Three of these spin side by side under the thumb in the top of a fidget pad, which makes 600,000 a year. Measured from the wheel's centre, each turns on a 2 mm steel axle between support ribs whose faces are 3.1 mm away on either side, and passes through a slot 3.4 mm wide and 13.5 mm across; the pad's top face is 4.3 mm above the axis and the inside face of its wall 2.3 mm. A carrier plate lies 2.6 mm below the axis; the rim dips through its window, 3.7 mm wide and 12.6 mm long, and the next part is 6.9 mm down. The thumb should find grip without a sharp edge, the rim must not scrape its slot, and a push may reach 50 N.

ABS suits a small part that only turns by thumb, and the teeth lie along the mould's pull, so the tool is simple.

The wheel is 12.6 mm across. It stands 6.3 - 4.3 = 2 mm out of the pad and clears the part under the carrier by 0.6 mm. Ten teeth, about 1.2 mm high, give grip; tips and roots are rounded to 0.6 mm and the side edges to 0.3 mm.

The rim is 2.7 mm wide, which leaves 0.35 mm to each slot wall. The hub is longer, 5.8 mm, and has only 0.2 mm to each rib. It therefore touches first, close to the axle where rubbing costs little torque, and the rim stays free. The long hub also spreads a hard push along the axle. At 4.2 mm across, the hub clears the wall above by 0.2 mm and the carrier below by 0.5 mm. The bore is 2.2 mm for free turning.

The part in FreeCAD (millimetres):

```python
"""Wheel, centred on the origin. The axle, level in the pad, lies along Z here."""

import FreeCAD as App
import Part
from FreeCAD import Vector
from math import cos, radians, sin

WHEEL_D = 12.6
WHEEL_W = 2.7
TEETH = 10
TOOTH_H = 1.3
WHEEL_EDGE_R = 0.3
AXLE_D = 2
HUB_D = 4.2
HUB_L = 5.8


def polar(x, r, count, start=0):
    """Evenly spaced points round (x, 0)."""
    return [Vector(x + r * cos(a), r * sin(a), 0) for a in (radians(start + 360 * k / count) for k in range(count))]


def star(tip, root, count):
    """An outline of straight-flanked teeth."""
    return [p for pair in zip(polar(0, tip, count), polar(0, root, count, 180 / count)) for p in pair]


def is_level(edge):
    return abs(edge.Vertexes[0].Z - edge.Vertexes[-1].Z) < 1e-6


points = star(WHEEL_D / 2 + 0.35, WHEEL_D / 2 - TOOTH_H - 0.05, TEETH)
wheel = Part.Face(Part.makePolygon(points + points[:1])).extrude(Vector(0, 0, WHEEL_W))
wheel.translate(Vector(0, 0, -WHEEL_W / 2))
wheel = wheel.makeFillet(0.6, [e for e in wheel.Edges if not is_level(e)])
wheel = wheel.makeFillet(WHEEL_EDGE_R, [e for e in wheel.Edges if is_level(e)])

base = Vector(0, 0, -HUB_L / 2)
hub = Part.makeCylinder(HUB_D / 2, HUB_L, base)
bore = Part.makeCylinder((AXLE_D + 0.2) / 2, HUB_L, base)

result = wheel.fuse(hub).cut(bore).removeSplitter()
Part.show(result)
```
